We need the hinged lid over the dust bin of a round floor robot; 60,000 a year. Measure from the robot's centre: y ahead, z up from the floor.

The lid lies in a recess of radius 156.4, over a deck at z 79.6, and rests on two pads at x ±60, y −135, tops at z 80. Ahead of it a fixed panel begins at y 58.25, top at z 82. A fixed disc of radius 41, centred at y 84, top at z 83, reaches back past that line.

Two hinge feet meet the lid from below at z 80, x ±76, y 36 to 55. Each is 22 wide and has a cross slot at y 42, 1.4 wide and 1.1 deep. The hinge axis is at y 70, z 75, and the lid opens 103 degrees. A fingertip scoop, 25 wide, lies in the deck at the rear edge. When open, the lid must take 5 N at its rear edge. It is the most visible surface.

A visible, lightly loaded plate suits gloss ABS, injection moulded in a polished cavity. It is 2 mm thick, from z 80 to 82, with a radius of 156 that leaves 0.4 mm to the recess.

The hinge axis lies ahead of the seam and below it, so the front edge moves forward as it rises. A square edge would strike the panel across the 0.5 mm gap. I cut the underside back by 1 mm there, and round the disc as well.

At the rear, an arch 31 mm wide and 8 mm long rises 1 mm over the scoop. It is hollowed below, so the wall stays about 2 mm and does not sink.

Two ribs, 1.2 mm wide and 1 mm deep, drop into the hinge slots and place the feet for welding. The 5 N pull acts 192 mm behind the feet. If only their 44 mm width carried it, the stress would be 960/29 = 33 MPa; the plate spreads it wider.

The part in build123d (millimetres):

```python
"""Lid."""

import math
from build123d import *

THIN = 2  # small mouldings and covers
DRAFT = 0.7
RADIUS, HEIGHT = 170, 83
TOP_Z = 82  # lid and front panel
PLATE_Z = TOP_Z - THIN
LID_R, SEAM_Y, SEAM_GAP = 156, 58, 0.5
DISC_R, DISC_Y = 41, 84
LIFT_W, LIFT_L = 31, 8  # finger lift at the lid's rear edge
HINGE_X = 76
HINGE_W = 22
KEY_Y = 42


def oblong(x0, x1, y0, y1, r=0):
    with BuildSketch() as outline:
        with Locations(((x0 + x1) / 2, (y0 + y1) / 2)):
            RectangleRounded(abs(x1 - x0), abs(y1 - y0), r) if r else Rectangle(abs(x1 - x0), abs(y1 - y0))
    return outline.sketch


def around(at, length, width):
    return at[0] - length / 2, at[0] + length / 2, at[1] - width / 2, at[1] + width / 2


def circles(points, d):
    with BuildSketch() as outline:
        with Locations(*points):
            Circle(d / 2)
    return outline.sketch


def drawn(outline, z0, z1, taper=DRAFT, rounds=(0, 0)):
    """An outline extruded from level z0 to level z1, up or down; its sides lean in by taper on the way, and rounds are the radii of its edges at the two levels."""
    solids = [Solid.extrude(face.moved(Pos(0, 0, z0)), (0, 0, z1 - z0)) for face in outline.faces()]
    if taper:
        neutral = Plane((0, 0, z0), z_dir=(0, 0, z1 - z0))
        solids = [s.draft([f for f in s.faces() if abs(f.normal_at().Z) < 0.5], neutral, taper) for s in solids]
    for level, r in zip((z0, z1), rounds):
        if r:
            solids = [s.fillet(r, s.edges().filter_by(at_level(level))) for s in solids]
    return solids


def pad(outline, z0, z1, taper=DRAFT, rounds=(0, 0)):
    add(drawn(outline, z0, z1, taper, rounds))


def pocket(outline, z0, z1, taper=DRAFT, rounds=(0, 0)):
    add(drawn(outline, z0, z1, taper, rounds), mode=Mode.SUBTRACT)


def at_level(z):
    return lambda edge: all(abs((edge @ t).Z - z) < 0.001 for t in (0, 0.5, 1))


def holes(points, d, z0, z1):
    pocket(circles(points, d), z0, z1, 0)


def rod(start, way, d, length, mode=Mode.ADD):
    add(Solid.make_cylinder(d / 2, length, Plane(start, z_dir=way)), mode=mode)


def ring(section, mode=Mode.ADD):
    """Revolves a section of (radius, z) corners about z; a third number rounds the corner."""
    with BuildSketch(Plane.XZ) as profile:
        Polygon(*[p[:2] for p in section], align=None)
        for corner in (p for p in section if len(p) > 2):
            fillet(profile.vertices().sort_by_distance((*corner[:2], 0))[0], corner[2])
    return revolve(profile.sketch, Axis.Z, mode=mode)


def across(corners, x0, x1, mode=Mode.ADD):
    """Extrudes a section of (y, z) corners along x."""
    with BuildSketch(Plane.YZ.offset(x0)) as profile:
        Polygon(*corners, align=None)
    return extrude(profile.sketch, x1 - x0, dir=(1, 0, 0), mode=mode)


def top_plate():
    ring([(0, PLATE_Z), (LID_R, PLATE_Z), (LID_R, TOP_Z, 0.6), (0, TOP_Z)])


rise = HEIGHT - TOP_Z
arch, slope = (LIFT_W / 2) ** 2 / (2 * rise), rise / LIFT_L
arch_z, front, relief = HEIGHT - arch * math.hypot(1, slope), SEAM_Y - SEAM_GAP / 2, 1
with BuildPart() as lid:
    top_plate()
    with BuildPart():  # finger lift
        rod((0, -LID_R - 40, arch_z + 40 * slope), (0, 1, -slope), 2 * arch, 80)
        ring([(0, PLATE_Z + 1), (LID_R - 0.6, PLATE_Z + 1), (LID_R - 0.6, HEIGHT + 1), (0, HEIGHT + 1)], Mode.INTERSECT)
    rod((0, -LID_R - 40, arch_z - THIN + 40 * slope), (0, 1, -slope), 2 * arch, 80, Mode.SUBTRACT)
    across([(front - relief, PLATE_Z), (RADIUS, PLATE_Z), (RADIUS, HEIGHT), (front, HEIGHT), (front, TOP_Z - 0.6)], -RADIUS, RADIUS, Mode.SUBTRACT)
    holes([(0, DISC_Y)], 2 * DISC_R + SEAM_GAP + 0.3, PLATE_Z, HEIGHT)
    pocket(circles([(0, DISC_Y)], 2 * (DISC_R + relief) + SEAM_GAP + 0.3), PLATE_Z, TOP_Z - 0.4, 35)  # swings clear of the disc
    for s in (1, -1):  # keys for the hinges
        pad(oblong(*around((s * HINGE_X, KEY_Y), HINGE_W - 1, 1.2)), PLATE_Z, PLATE_Z - 1, 0)

result = lid.part
```
